This shaft moves the boom of a facade cleaning robot 600 mm in and out through the body, by a rack. Distances along the shaft count from the rack's middle plane.

- Rack: module 2, 20° pressure angle, 20 mm wide, its pitch line 20 mm from the shaft's axis.
- Bearings: two, 25 × 47 × 12 mm, their inner faces at ±66.2 mm.
- Drive: a reducer's shaft, 14 mm in diameter, enters from one end and reaches in to 51 mm. Its key is 5 mm wide, stands 2 mm proud and lies between 53 and 75 mm.
- Torque: 15 N m rated, 30 N m peak, both ways.
- Room: 28 mm round the axis, but only 17 mm where an 8 mm cable crosses the shaft, 40 mm from the middle plane on the side away from the drive.
- Damp air; grease cannot be renewed often.
- 30 a year.

Gear and shaft are one piece, which saves a joint that would have to carry 30 N m. It is turned from 303 stainless, hobbed and passivated, since it works in damp air.

The pitch line at 20 sets 20 teeth. They are 22 wide, 1 more than the rack on either side, and cut with 0.2 of backlash. At peak the tooth force is 30 / 0.02 = 1,500 N, which bends a tooth over the rack's width with 1,500 / (20 × 2 × 0.32) = 117 MPa.

Between the bearings the shaft is 30 across and so forms the shoulders for the 25 journals. That leaves 17 − 15 = 2 to the cable, which must be tied back so that it cannot rub on the turning shaft.

At the drive end a 14 bore, 28 deep, takes the reducer's shaft. The key bears with 30,000 / 7 / (2 × 22) = 97 MPa at peak. The rest is bored to 20. That saves weight, and because its radius of 10 exceeds the keyway's 9.3, the broach can run out freely.

CAD program (CadQuery, mm):

```python
"""Pinion shaft."""

import math
import cadquery as cq

BEARING_FIT = 0.01  # m5 journals
JOURNAL_Y, JOURNAL_D, JOURNAL_BEARING = 66.2, 25, (25, 47, 12, 32)
SHAFT_D, SHAFT_SEAT, SHAFT_HOLLOW, HOLLOW_CONE, KEY_W, KEY_TO = 14, 28, 20, 1.8, 5, 9.3
MODULE = 2
PINION_TEETH = 20
PINION_W = 22
BACKLASH = 0.2


def eased(points, size=0.5):
    """A turned section (radius, z), listed anticlockwise, with its square outer corners chamfered."""
    out = []
    for before, p, after in zip(points[-1:] + points, points, points[1:] + points[:1]):
        corner = cq.Vector(*p)
        a, b = (corner - cq.Vector(*before)).normalized(), (cq.Vector(*after) - corner).normalized()
        if a.cross(b).z > 0.99:
            out += [(corner - a * size).toTuple()[:2], (corner + b * size).toTuple()[:2]]
        else:
            out.append(p)
    return out


JOURNAL_END = JOURNAL_Y + JOURNAL_BEARING[2]


def journalled(middle):
    """A hollow shaft between two 6005 journals; the reducer's keyed 14 mm shaft enters at +z."""
    end = [(15, JOURNAL_Y), ((JOURNAL_D + BEARING_FIT) / 2, JOURNAL_Y), ((JOURNAL_D + BEARING_FIT) / 2, JOURNAL_END)]
    side = middle + end
    bore = [(SHAFT_D / 2, JOURNAL_END), (SHAFT_D / 2, JOURNAL_END - SHAFT_SEAT), (SHAFT_HOLLOW / 2, JOURNAL_END - SHAFT_SEAT - HOLLOW_CONE)]
    return eased([(SHAFT_HOLLOW / 2, -JOURNAL_END)] + [(r, -z) for r, z in side[::-1]] + side + bore)


PINION = journalled([(MODULE * (PINION_TEETH / 2 + 1), PINION_W / 2), (15, PINION_W / 2)])


def keyway():
    length = SHAFT_SEAT + 2
    return cq.Workplane("XY", origin=(KEY_TO / 2, 0, JOURNAL_END - length / 2)).box(KEY_TO, KEY_W, length)


def tooth_gap():
    """The space between two involute teeth of the pinion, about +x."""
    pitch = MODULE * PINION_TEETH / 2
    angle = math.radians(20)
    base, root = pitch * math.cos(angle), pitch - 1.25 * MODULE

    def half(r):
        a = math.acos(base / r)
        return (math.pi * MODULE / 2 + BACKLASH) / (2 * pitch) - (math.tan(angle) - angle) + math.tan(a) - a

    radii = [base + (pitch + 1.2 * MODULE - base) * k / 5 for k in range(6)]
    upper = [(r * math.cos(half(r)), r * math.sin(half(r))) for r in radii]
    lower = [(x, -y) for x, y in upper]
    return (
        cq.Workplane("XY")
        .moveTo(*lower[-1])
        .spline(lower[-2::-1], includeCurrent=True)
        .lineTo(root + 0.5, -0.98)
        .lineTo(root, -0.55)
        .lineTo(root, 0.55)
        .lineTo(root + 0.5, 0.98)
        .lineTo(*upper[0])
        .spline(upper[1:], includeCurrent=True)
        .close()
        .extrude(PINION_W / 2 + 0.1, both=True, combine=False)
    )


pinion = cq.Workplane("XZ").polyline(PINION).close().revolve(360, (0, 0, 0), (0, 1, 0)).cut(keyway())

gap = tooth_gap()
for i in range(PINION_TEETH):
    pinion = pinion.cut(gap.rotate((0, 0, 0), (0, 0, 1), (i + 0.5) * 360 / PINION_TEETH))

result = pinion
```
